A 12 mm rod slides 40 mm out of an air cylinder, and this part seals and guides it there. It is pushed into the cylinder's head from below and rests on a circlip; heights are from that circlip.

- Bore of the head: 19 mm up to 8.6 mm, then 17 H7, which is in line with the rod's upper guide.
- The rod's thicker part comes down to 21 mm.
- It holds these bought parts: a lip seal 12 x 17 x 3 toward the air, a bush 12 x 14 x 8, a press-in wiper 12 x 15 x 2.5 at the top, and an O-ring 16.5 x 1.5 outside.
- Air at up to 6 bar from below; side load on the bush 120 N, or 240 N if one rod takes it all.
- It must come out by hand for new seals.
- 2,000 a year.

Everything here is round and must be concentric, so it is turned from C360 brass, with nose, bush seat, bore and grooves in one chucking.

The upper 10 mm is a nose that centres the part in the 17 H7 bore. It is turned to 16.95 mm. Its wall is only 1 mm at the wiper, and pressing in bush and wiper swells it by an estimated 0.025 mm, to a close fit that still slides by hand.

The bush stops on a shoulder, where the bore narrows to 12.4 mm and stays clear of the rod. The lip seal has a 3.4 mm groove below it. The O-ring groove is 16.6 mm across, which leaves 1.2 mm for the 1.5 mm cord, a squeeze of 20%.

Air pushes the part up against the head's step with (19² − 12²) × π/4 × 0.6 = 102 N, so the circlip carries little. The only grip for a puller is the rim below the lip seal's groove, 1 mm thick and (17 − 12.4) / 2 = 2.3 mm deep: a hook reaches behind it once the rod and the old lip seal are out. Removal by hand this way is to be tested.

The part in FreeCAD (millimetres):

```python
"""Seal carrier. Rod gland: lip seal below, stem bush on a shoulder, stem wiper on top."""

import FreeCAD as App
import Part
from FreeCAD import Vector

EDGE = 0.3  # edge break
STEM_BUSH_OD, STEM_BUSH_LENGTH = 14, 8
CARRIER_D = 18.8
CARRIER_H = 8.5
CARRIER_BORE = 12.4
NOSE_D, NOSE_H, CARRIER_EDGE = 16.95, 10, 0.2  # as turned: stem bush and stem wiper, pressed in, swell the nose to a close sliding fit
STEM_WIPER_D = 15
STEM_WIPER_H = 2.5
CARRIER_L = CARRIER_H + NOSE_H
STEM_WIPER_Z = CARRIER_L - STEM_WIPER_H  # from the carrier's underside
STEM_BUSH_Z = STEM_WIPER_Z - STEM_BUSH_LENGTH
SEAL_D = 17
SEAL_GROOVE_W = 3.4
SEAL_GROOVE_Z = 1
CARRIER_GROOVE_D = 16.6
CARRIER_GROOVE_W = 2
CARRIER_GROOVE_Z = 5.4

bore, body, nose, bush, wiper = CARRIER_BORE / 2, CARRIER_D / 2, NOSE_D / 2, STEM_BUSH_OD / 2, STEM_WIPER_D / 2
profile = [(bore + EDGE, 0), (body - EDGE, 0), (body, EDGE), (body, CARRIER_H - CARRIER_EDGE), (body - CARRIER_EDGE, CARRIER_H),
           (nose, CARRIER_H), (nose, CARRIER_L - EDGE), (nose - EDGE, CARRIER_L), (wiper + EDGE, CARRIER_L), (wiper, CARRIER_L - EDGE),
           (wiper, STEM_WIPER_Z), (bush + CARRIER_EDGE, STEM_WIPER_Z), (bush, STEM_WIPER_Z - EDGE), (bush, STEM_BUSH_Z),
           (bore, STEM_BUSH_Z), (bore, EDGE)]
points = [Vector(x, 0, z) for x, z in profile]
face = Part.Face(Part.makePolygon(points + points[:1]))
carrier = face.revolve(Vector(0, 0, 0), Vector(0, 0, 1), 360)

seal_groove = Part.makeCylinder(SEAL_D / 2, SEAL_GROOVE_W, Vector(0, 0, SEAL_GROOVE_Z))
carrier = carrier.cut(seal_groove)

groove_base = Vector(0, 0, CARRIER_GROOVE_Z)
carrier_groove = Part.makeCylinder(CARRIER_D, CARRIER_GROOVE_W, groove_base).cut(
    Part.makeCylinder(CARRIER_GROOVE_D / 2, CARRIER_GROOVE_W, groove_base))
carrier = carrier.cut(carrier_groove)

result = carrier
Part.show(result)
```
